A small steel hatch on a robot's base covers its backup cells and has to keep out splashes and dust to IP54. The hatch is 64 × 131 mm and 3 mm thick, and closes a 58 × 98 mm window in a flat steel plate. Only two M5 screws hold it, on its long centre line, 59.5 mm either side of the middle. The seal between hatch and plate may be crushed at the screws, and can be renewed whenever the cells are changed. The robots are built at 2,000 a year.

With screws only at the two ends, the long sides get no direct clamping, and a stiff seal would bow the 3 mm hatch away from the plate there. So the material has to be soft: closed-cell sponge, which also soaks up no water.

At 1.5 mm free and about 1 mm fitted, it's squeezed by a third. At roughly 0.05 MPa over 2,700 mm² that takes only about 135 N in all.

The outline follows the hatch and the opening follows the window, which leaves strips 3 mm wide along the sides and 16.5 mm at the ends, where the 5.3 mm screw holes are. A steel-rule die cuts it from sheet in one stroke. The screws crush the ends for good, so a new gasket goes in with new cells.

CAD program (CadQuery, mm):

```python
"""Battery hatch gasket, flat on z = 0. The hatch's middle is at (0, 75), as y is the height above the base's underside."""

import cadquery as cq

BOX_MIDDLE = 75
HATCH_SCREWS = [(0, BOX_MIDDLE + 119 / 2), (0, BOX_MIDDLE - 119 / 2)]
HATCH, HATCH_WINDOW = (64, 131, 3), (58, 98, 3)  # outlines of the hatch and of the window
HATCH_SPONGE = 1.5


def oblong(width, height, radius, thickness):
    return (
        cq.Workplane("XY", origin=(0, BOX_MIDDLE, 0))
        .rect(width, height)
        .extrude(thickness)
        .edges("|Z")
        .fillet(radius)
    )


thickness = HATCH_SPONGE
holes = cq.Workplane("XY").pushPoints(HATCH_SCREWS).circle(5.3 / 2).extrude(thickness)

result = oblong(*HATCH, thickness).cut(oblong(*HATCH_WINDOW, thickness)).cut(holes)
```
